A dosing pump's piston is held in its coupling by an O-ring, and this cap keeps the ring squeezed. It must come off by hand tools at service, without harm to the piston.

Measured from the coupling's rim:
- The rim carries a plain pilot, 15.46 mm across and 1.5 mm high, then an M16 × 0.5 outside thread. An 18 mm shoulder follows at 5.6 mm.
- The O-ring, 10 × 1.5 mm, lies inside the rim and is to be held level with it. It pushes back with about 45 N.
- The piston is 10 mm across and floats 0.3 mm each way.
- The housing's bore around the cap is 19.5 mm, and its floor comes to 2.2 mm from the rim at the end of travel.

Quantity: 2,400 a year.

The cap seats on the rim, so the ring's squeeze is set by the coupling and not by how hard the cap is tightened. A 1.4 mm lip closes the socket and leaves 0.8 mm to the housing's floor at the end of travel. Its hole is 10.6 mm, exactly the piston's float.

The socket is 4 mm deep: its innermost 0.75 mm is a plain 15.5 mm bore that centres on the pilot, and the rest is thread. Past the 1.5 mm pilot that leaves 2.5 mm of engaged thread, or five turns, ample for 45 N. It ends 1.6 mm short of the coupling's shoulder, so the cap can only bottom on the rim.

Outside it is 18 mm across and knurled for grip, with 0.75 mm clearance all round. Low-strength thread-locker keeps it from backing off, as 1.6 turns would bring the lip to the housing's floor. It still yields to soft-jawed pliers on the knurl while the coupling is held. Aluminium 6061-T6 is light on the moving piston and quick to turn. Knurl, bore, thread and parting are done in one holding.

CAD program (OpenSCAD, mm):

```openscad
// Piston cap. z = 0 where it seats on the coupling's rim; knurled outside.

$fn = 96;

COUPLING_D = 18;
// M16 x 0.5
CAP_THREAD = 16;
CAP_PITCH = 0.5;
CAP_PILOT = 1.5;
CAP_SOCKET = 4;
CAP_LIP = 1.4;
PISTON_D = 10;
FLOAT = 0.3;

r = COUPLING_D / 2;
thread = CAP_THREAD / 2;
core = (CAP_THREAD - CAP_PITCH) / 2;
hole = PISTON_D / 2 + FLOAT;

// A section in (radius, z), revolved about Z.
rotate_extrude()
    polygon([
        [hole, 0],
        [core, 0],
        [core, CAP_PILOT / 2],
        [thread, CAP_PILOT / 2],
        [thread, CAP_SOCKET],
        [r, CAP_SOCKET],
        [r, -CAP_LIP],
        [hole, -CAP_LIP]
    ]);
```
